In the head of a delivery robot, a 10.1 inch touch screen lies in a moulded bezel. One part must press it home, carry the computer board behind it, and tie bezel and rear shell together. Datum: the middle of the glass; depths run backward.

- Screen: 246 x 146 x 7 mm. Two foam pads, 130 x 20 x 6 mm, upright at x ±96, press on its back when squeezed to 4 mm.
- Bezel bosses end at 11 mm depth, at (±80, ±80), for 2.9 mm tapping screws.
- The shell's towers, at (±119, ±45), are cut to meet the part's back. M4 screws come through them from behind.
- Board: 110 x 66 mm, 80 g, holes at (±50, -2) and (±50, -58), about 10 mm behind the part.
- A flat cable comes from the screen at (-20, 30) to the board's upper edge.
- Room: 268 x 178 mm; 300 a year.

All faces that this part touches lie in two parallel planes, so it can stay a flat plate: 2 mm DC01, 256 x 170 mm, laser-cut, with no bends.

Lying on the bezel's bosses at 11 mm depth, it leaves exactly 4 mm behind the 7 mm screen, which squeezes the foam as asked. The pads at x ±96 are only 23 mm inside the tower screws at ±119, so a finger's push goes almost straight into the shell and the plate hardly bends.

The M4 screws come from behind, where no hand can hold a nut, so clinched nuts sit in 5.4 mm holes. Four pressed standoffs carry the board. Plain 3.4 mm holes take the bezel's screws. A window of 160 x 60 mm passes the flat cable, and a second, 80 x 56 mm, lies in front of the board. Both stay clear of the pads.

The model, in build123d:

```python
"""Screen bracket. Presses the screen into the bezel through two foam pads, and carries the display computer.

Its back lies on z = 0, at 13 mm depth behind the glass; z runs forward, toward the screen.
"""

from build123d import *

CLEAR = {3: 3.4, 4: 4.5, 5: 5.5, 6: 6.6, 8: 9, 12: 13}  # ISO 273 clearance holes
CLINCH_HOLE = {4: 5.4, 5: 6.4}
BRACKET_T = 2  # the plate's thickness
BOARD_EDGE = 5
STANDOFF_D = 4.2
SCREEN_SCREW = (80, 80)
TOWER_AT = (119, 45)
SCREEN_BRACKET = (256, 170, 20)
DISPLAY_BOARD, DISPLAY_Y = (110, 66), -30


def pair(x, y):
    return [(x, -y), (x, y)]


def four(x, y):
    return pair(-x, y) + pair(x, y)


def shifted(points, x, y=0):
    return [(x + a, y + b) for a, b in points]


def board_holes(size):
    return four(size[0] / 2 - BOARD_EDGE, size[1] / 2 - BOARD_EDGE)


DISPLAY_HOLES = shifted(board_holes(DISPLAY_BOARD), 0, DISPLAY_Y)


def circles(*groups):
    """Round holes, given as (diameter, places)."""
    with BuildSketch() as holes:
        for diameter, places in groups:
            with Locations(places):
                Circle(diameter / 2)
    return holes.sketch


def pierce(part, *groups, plane=Plane.XY, reach=2000):
    """The part with holes along the plane's normal, to both sides."""
    with BuildPart() as pierced:
        add(part)
        extrude(plane * circles(*groups), amount=reach, both=True, mode=Mode.SUBTRACT)
    return pierced.part


SCREEN_CLINCHED = {STANDOFF_D: DISPLAY_HOLES, CLINCH_HOLE[4]: four(*TOWER_AT)}

with BuildPart() as bracket:
    with BuildSketch():
        RectangleRounded(*SCREEN_BRACKET)
        with Locations((0, 40)):  # the screen's flat cable passes here
            RectangleRounded(160, 60, 8, mode=Mode.SUBTRACT)
        with Locations((0, DISPLAY_Y)):
            RectangleRounded(80, 56, 8, mode=Mode.SUBTRACT)
    extrude(amount=BRACKET_T)

result = pierce(bracket.part, (CLEAR[3], four(*SCREEN_SCREW)), *SCREEN_CLINCHED.items())
```
